This is the left side cover of a cleaning robot, 200 a year. Datum: x rearward from the nose, y to the right, z up from the floor.

The skin line is shared with the neighbours. At z = 228 it runs from x = 24 to 544, 251 mm out, with 151 mm corners and ends bowed to 900 mm. Rising, it leans in 8 degrees in front, 5 at the side and 3.5 behind. Below z = 228 it turns in, by 3 to 4 mm at z = 221.

- Front and rear panels end at y = −99.4.
- Above, a strip's lower face passes z = 506 at x = 67 and climbs rearward at 11.3 degrees.
- Frame plate: z = 222 to 227, its edge 8 mm inside the skin. Four steel angles, bonded inside the cover, stand on the plate and are screwed to it from below.
- Two sensor faces, 52 × 25 mm, at z = 255: x = 78, turned 45 degrees forward from the side, and x = 504, turned 52 degrees rearward.
- A tab behind the rear panel takes a 2.9 mm screw at y = −110, z = 577.

People lean on it with 100 N. It is washed daily.

A cover over half a metre long at 200 a year suits vacuum forming: one simple tool, then a router. The material is ABS, painted, with a wall of 3 mm as formed. Over a tool 150 mm deep, with a 50 mm rim around it, the sheet stretches to about 1.6 times its area, so it starts at 5 mm: 5 / 1.6 = 3.1 mm on average.

It wraps both corners and stops at y = −100, leaving 0.6 mm to each panel. There the bowed ends still slope by 6 degrees, so the shell draws off its tool sideways. The foot is cut at z = 221, 1 mm below the plate, and hides the plate's edge. The top edge is routed along the strip's slope.

Both sensor windows are routed straight in from the side, in the same set-up. Seen that way, the 52 mm faces shorten to 37 mm in front and 32 mm behind; the height stays 25 mm, with 10 mm corners.

One 3.4 mm hole takes the screw at the top rear corner, which would otherwise stand free. The foot stays unpierced.

The part in CadQuery (millimetres):

```python
"""Left shell."""

import math
import cadquery as cq

LEFT, FRONT, REAR = -1, -1, 1
FAR = 800
BODY = (228, 24, 544, 251, 8, 3.5, 5, 100)
BOW, WALL = 900, 3
BODY_FOOT = 221
BODY_EDGE = ((20, 193), (0, 228), (0, 690))  # inset, height
SHELL_SCREW_AT = (110, 577)
PANEL_HALF = 100
TRIM_AT = (67, 509)
TRIM_SLOPE = 11.3
TRIM_T = 6
SONAR_Z = 255
SONAR_TURN = {FRONT: 45, REAR: 52}
SONAR_WINDOW = (52, 25)


def sin(degrees):
    return math.sin(math.radians(degrees))


def cos(degrees):
    return math.cos(math.radians(degrees))


def tan(degrees):
    return math.tan(math.radians(degrees))


def beside(points, distance):
    """The line that runs at a distance to the left of points."""
    points = [cq.Vector(*p) for p in points]
    lefts = [cq.Vector(0, 0, 1).cross((b - a).normalized()) for a, b in zip(points, points[1:])]
    moved = [p + (m + n) * (distance / (1 + m.dot(n))) for p, m, n in zip(points, lefts[:1] + lefts, lefts + lefts[-1:])]
    return [(p.x, p.y) for p in moved]


def extent(form, z, inset=0):
    """Front, rear and half width of a form at height z, then its corner radius and the corners' run from the ends."""
    level, front, rear, half, *leans, core = form
    fall = [(z - level) * tan(lean) + inset / cos(lean) for lean in leans]
    r = half - fall[2] - core
    return front + fall[0], rear - fall[1], half - fall[2], r, BOW - inset - math.sqrt((BOW - inset - r) ** 2 - core ** 2)


def plan(form, z, inset=0):
    """Straight sides, round corners and bowed ends."""
    front, rear, half, r, run = extent(form, z, inset)
    meet = math.degrees(math.asin(form[7] / (BOW - inset - r)))
    corner = [(run - r * cos(a), form[7] + r * sin(a)) for a in (90, 45, meet)]
    wire = cq.Workplane("XY", origin=(0, 0, z)).moveTo(front + run, half)
    for way, x in ((1, front), (-1, rear)):
        p = [(x + way * u, way * v) for u, v in (*corner, (0, 0), *((u, -v) for u, v in corner[::-1]), (rear - front - run, -half))]
        wire = wire.threePointArc(p[1], p[2]).threePointArc(p[3], p[4]).threePointArc(p[5], p[6]).lineTo(*p[7])
    return wire.close().val()


def skin(form, edge, wall=0):
    """The outer body of a form, or the room inside its wall."""
    return cq.Workplane(obj=cq.Solid.makeLoft([plan(form, z, inset) for inset, z in beside(edge, -wall)], True))


def trim_z(x, face=0):
    """Height of the trim's middle at x, or of its upper (1) or lower (-1) face."""
    return TRIM_AT[1] + (x - TRIM_AT[0]) * tan(TRIM_SLOPE) + face * TRIM_T / 2 / cos(TRIM_SLOPE)


def sonar_window(end):
    """The window of a corner sensor as it is routed from the side."""
    front, rear, _, r, run = extent(BODY, SONAR_Z)
    x = (front + run if end == FRONT else rear - run) + end * r * sin(SONAR_TURN[end])
    return (
        cq.Workplane("XZ")
        .center(x, SONAR_Z)
        .rect(SONAR_WINDOW[0] * cos(SONAR_TURN[end]), SONAR_WINDOW[1])
        .extrude(FAR)
        .edges("|Y")
        .fillet(10)
    )


side = LEFT

# hollow the form and trim it
box = cq.Workplane("XY").box(600, 300 - PANEL_HALF, 620 - BODY_FOOT, centered=False).translate((0, side * 300, BODY_FOOT))
piece = skin(BODY, BODY_EDGE).intersect(box).cut(skin(BODY, BODY_EDGE, WALL))

above_trim = (
    cq.Workplane("XZ")
    .polyline([(0, trim_z(0, -1)), (600, trim_z(600, -1)), (600, 700), (0, 700)])
    .close()
    .extrude(FAR)
)
piece = piece.cut(above_trim)

for end in (FRONT, REAR):
    piece = piece.cut(sonar_window(end))

# screw hole, square to the rear end
screw_y, screw_z = side * SHELL_SCREW_AT[0], SHELL_SCREW_AT[1]
rear = extent(BODY, screw_z)[1]
reach = math.sqrt(BOW ** 2 - screw_y ** 2)
screw_plane = cq.Plane(
    origin=(rear - BOW + reach, screw_y, screw_z),
    xDir=(-screw_y / BOW, reach / BOW, 0),
    normal=(reach / BOW, screw_y / BOW, tan(BODY[5])),
)
piece = piece.cut(cq.Workplane(screw_plane).workplane(offset=-6).circle(3.4 / 2).extrude(9))

result = piece
```
